- Function: the outer plate of a crank that raises a mower's cutter housing. It supports the outer end of the crank's upper tube.
- Datum: the crank's pivot, an M12 bolt.
- The upper tube, 24 mm outside, is 70 mm straight above the pivot in mid-position. Arm and tube move as one.
- At the pivot, the arm is clamped between an 18 mm bush and a washer 24 mm across.
- A moving link passes 9.5 mm outside the bush's end face. The arm must fit in that gap with clearance.
- Load: 1,250 N across the upper tube, half of the actuator's peak force, if one crank takes it all.
- It turns through about 104°, slowly.
- Outdoors, among grass and dust. 1,200 a year.

With only 9.5 mm between bush and link, the arm has to be a flat plate. I make it 6 mm thick, which leaves 3.5 mm to the link.

Its outline is two eyes joined by tangents: 18 mm radius at the pivot and 17 mm at the tube. The lower eye is wider than the washer, so the clamped joint bears fully. The upper one leaves about 5 mm of steel round its 24.2 mm hole, enough to carry a weld to the tube.

If the clamped joint took all the moment, it would be 1,250 x 70 = 88 N m. Across the 36 mm eye, less its 12.4 mm hole, that gives 70 MPa, well within S235. Laser cutting makes outline and both holes in one pass, and paint protects the arm after welding.

The model, in FreeCAD:

```python
"""Outer arm."""

import math
import FreeCAD as App
import Part
from FreeCAD import Vector

PLATE = 6
UPRIGHT = 70
PIVOT_HOLE = 12.4
PIVOT_SLEEVE = (24, 18.25)
PIVOT_EYE = 18
TOP_EYE = 16


def polar(centre, radius, angle):
    return Vector(0, centre[0] + radius * math.cos(angle), centre[1] + radius * math.sin(angle))


def tangent_normals(circles):
    """Round circles (u, v, r), listed anticlockwise: the outward angle of the tangent from each to the next."""
    return [math.atan2(d - b, c - a) - math.acos((r - q) / math.hypot(c - a, d - b))
            for (a, b, r), (c, d, q) in zip(circles, circles[1:] + circles[:1])]


def wrap(*circles):
    """The face in the YZ plane that a band drawn round the circles encloses."""
    circles = list(circles)
    normals = tangent_normals(circles)
    edges = []
    for k, circle in enumerate(circles):
        after, come, go = circles[(k + 1) % len(circles)], normals[k - 1], normals[k]
        middle = come + (go - come) % math.tau / 2
        edges.append(Part.Arc(*[polar(circle, circle[2], a) for a in (come, middle, go)]).toShape())
        edges.append(Part.LineSegment(polar(circle, circle[2], go), polar(after, after[2], go)).toShape())
    return Part.Face(Part.Wire(edges))


arm = wrap((0, 0, PIVOT_EYE), (0, UPRIGHT, TOP_EYE + 1))
arm.translate(Vector(-PLATE / 2, 0, 0))
arm = arm.extrude(Vector(PLATE, 0, 0))
for z, radius in ((0, PIVOT_HOLE / 2), (UPRIGHT, PIVOT_SLEEVE[0] / 2 + 0.1)):
    arm = arm.cut(Part.makeCylinder(radius, PLATE + 2, Vector(-PLATE / 2 - 1, 0, z), Vector(1, 0, 0)))

result = arm
Part.show(result)
```
